All three axes of a small gantry run on toothed belts, and each belt turns round an idler pulley. Design one housing for the idler's bearings that suits all three and lets the belt be tightened.

Datum: pulley axis; heights from the mounting wall.
- It rests on three M3 standoffs, 25 mm high: two at 18 mm either way along the belt, the third 17 mm to one side. That side differs between axes.
- Two flanged bearings, 15 mm outside, flange 17 mm; the shaft holds the flanges' inner faces 12.1 mm apart.
- An end wall stands 27 mm from the axis, away from the belt. Through it comes an M4 screw, 7 mm beside the axis and 31 mm up, its tip 16 mm from the axis. On all three axes it lies to the left, looking from the pulley to the end wall with the mounting wall below.
- One axis adds a 28 mm brake on top, with two M2.5 screws on a 23 mm circle.

Belt pull on the shaft: 120 N. Adjustment: 1.5 mm either way. 450 a year.

One part for three axes means four screw slots for three standoffs: the fourth serves the axis whose third standoff stands on the other side.

It is a 6061 block, 48 by 44 by 12 mm, milled from plate. The 12 mm leaves the flanges 0.1 mm of play, so they are never squeezed. The bore, 15.02 mm, is reamed through in one set-up, which puts both bearings on one line. They slip in with retaining compound.

The slots are 3.4 mm wide and give 1.5 mm either way. Wider slots above them sink the screw heads and leave 7 mm of metal under each.

The M4 thread enters the end face, 11 mm deep, so the screw draws the whole block towards the wall and tightens the belt. Then the three screws lock it. The two M2.5 holes for the brake lie on the diagonal that misses this thread. They stay empty on the other two axes.

The part in build123d (millimetres):

```python
"""Idler housing. A jack screw draws it along its slots to tighten the belt.

z = 0 is the block's underside, which lies on the standoffs 25 above the mounting wall; x points to the end wall."""

import math
from build123d import *

X, Y, Z = Vector(1, 0, 0), Vector(0, 1, 0), Vector(0, 0, 1)
PITCH = {2.5: 0.45, 3: 0.5, 4: 0.7, 5: 0.8, 6: 1, 8: 1.25}
TAP_DRILL = {2.5: 2.05, 3: 2.5, 4: 3.3, 5: 4.2, 6: 5, 8: 6.8}
CLEARANCE = {2.5: 2.9, 3: 3.4, 4: 4.5, 5: 5.5, 6: 6.6, 8: 9}
CAP_HEAD = {2.5: 4.5, 3: 5.5, 4: 7, 5: 8.5, 6: 10, 8: 13}
DRILL_POINT = 118
LEAD_IN = 0.3
BEARING_D = 15
HOUSING_T = 12
STILT_ALONG = 18
STILT_ACROSS = 17
SCREW_SEAT = 7
HOUSING_HALF, TAKE_UP, JACK_OFFSET = (24, 22), 1.5, 7
BRAKE_PCD = 23


def facing(point, way):
    return Location(Plane(point, z_dir=way))


def ring(d, count, start=0):
    return [(d / 2 * math.cos(a), d / 2 * math.sin(a)) for a in (math.radians(start + k * 360 / count) for k in range(count))]


def into(way, spots):
    return [(Vector(spot), way) for spot in spots]


HOLES = []  # the holes of the pieces built so far, as the hole table of a drawing


def outline(corners):
    """A face from corners (u, v) or (u, v, radius)."""
    spots, arcs = [Vector(*corner[:2]) for corner in corners], []
    for k, corner in enumerate(corners):
        here = spots[k]
        back, on = (spots[k - 1] - here).normalized(), (spots[(k + 1) % len(spots)] - here).normalized()
        radius, half = corner[2] if len(corner) > 2 else 0, math.radians(back.get_angle(on)) / 2
        cut = radius / math.tan(half)
        arcs.append((here + back * cut, here + (back + on).normalized() * (radius / math.sin(half) - radius) if radius else None, here + on * cut))
    edges = []
    for k, (start, middle, end) in enumerate(arcs):
        if (start - arcs[k - 1][2]).length > 1e-6:
            edges.append(Edge.make_line(arcs[k - 1][2], start))
        if middle is not None:
            edges.append(Edge.make_three_point_arc(start, middle, end))
    face = Face(Wire(edges))
    return face if face.normal_at().Z > 0 else -face


def oblong(us, vs, radius=0):
    return outline([(us[0], vs[0], radius), (us[1], vs[0], radius), (us[1], vs[1], radius), (us[0], vs[1], radius)])


def centred(size, radius=0, at=(0, 0)):
    return oblong((at[0] - size[0] / 2, at[0] + size[0] / 2), (at[1] - size[1] / 2, at[1] + size[1] / 2), radius)


SECTION = {"X": Plane.YZ, "Y": Plane((0, 0, 0), x_dir=(1, 0, 0), z_dir=(0, -1, 0)), "Z": Plane.XY}


def prism(sketch, start, end, along="Z", mode=Mode.ADD):
    """Extrudes a sketch from start to end. Along X it is drawn in y and z, along Y in x and z."""
    way = {"X": X, "Y": Y, "Z": Z}[along]
    for face in sketch.faces():
        extrude(Pos(way * start) * (SECTION[along] * face), amount=end - start, dir=way, mode=mode)


def drill(mouths, d, depth, through=True, **more):
    """Holes of depth at full diameter. more: tap, tap_depth, pitch (if fine), sink (countersink), bore and bore_depth (counterbore), ream."""
    wall = [(d / 2, 0), (d / 2, depth)]
    if "tap" in more:
        r, deep = more["tap"] / 2, more["tap_depth"]
        wall = [(r, 0), (r, deep)] + [(d / 2, deep), (d / 2, depth)] * (deep < depth)
    if "sink" in more:
        wall = [(more["sink"] / 2, 0), (wall[0][0], more["sink"] / 2 - wall[0][0])] + wall[1:]
    if "bore" in more:
        wall = [(more["bore"] / 2, 0), (more["bore"] / 2, more["bore_depth"]), (wall[0][0], more["bore_depth"])] + wall[1:]
    tip = depth + (0 if through else d / 2 / math.tan(math.radians(DRILL_POINT / 2)))
    cutter = Solid.revolve(Plane.XZ * outline([(0, 0), *wall, (0, tip)]), 360, Axis.Z)
    add([facing(at, way) * cutter for at, way in mouths], mode=Mode.SUBTRACT)
    HOLES.extend(dict(at=at, way=way, d=d, depth=depth, through=through, **more) for at, way in mouths)


def tap_blind(mouths, size, depth):
    drill(mouths, TAP_DRILL[size], round(depth + 3 * PITCH[size], 1), False, tap=size, tap_depth=depth)


def bearing_seat():
    drill(into(-Z, [(0, 0, HOUSING_T)]), BEARING_D + 0.02, HOUSING_T, ream=True, sink=BEARING_D + 2 * LEAD_IN)  # two F696 bearings slip in, with retaining compound


ALL_STILTS = [(-STILT_ALONG, 0), (STILT_ALONG, 0), (0, -STILT_ACROSS), (0, STILT_ACROSS)]

with BuildPart() as housing:
    prism(centred((2 * HOUSING_HALF[0], 2 * HOUSING_HALF[1]), 5), 0, HOUSING_T)
    for width, floor in ((CLEARANCE[3], 0), (CAP_HEAD[3] + 0.7, SCREW_SEAT)):
        with BuildSketch(Plane.XY.offset(floor)):
            with Locations(*ALL_STILTS):
                SlotCenterToCenter(2 * TAKE_UP, width)
        extrude(amount=HOUSING_T, mode=Mode.SUBTRACT)
    bearing_seat()
    tap_blind(into(-Z, [(x, y, HOUSING_T) for x, y in ring(BRAKE_PCD, 2, 135)]), 2.5, 6)
    tap_blind(into(-X, [(HOUSING_HALF[0], JACK_OFFSET, HOUSING_T / 2)]), 4, 11)

result = housing.part
```
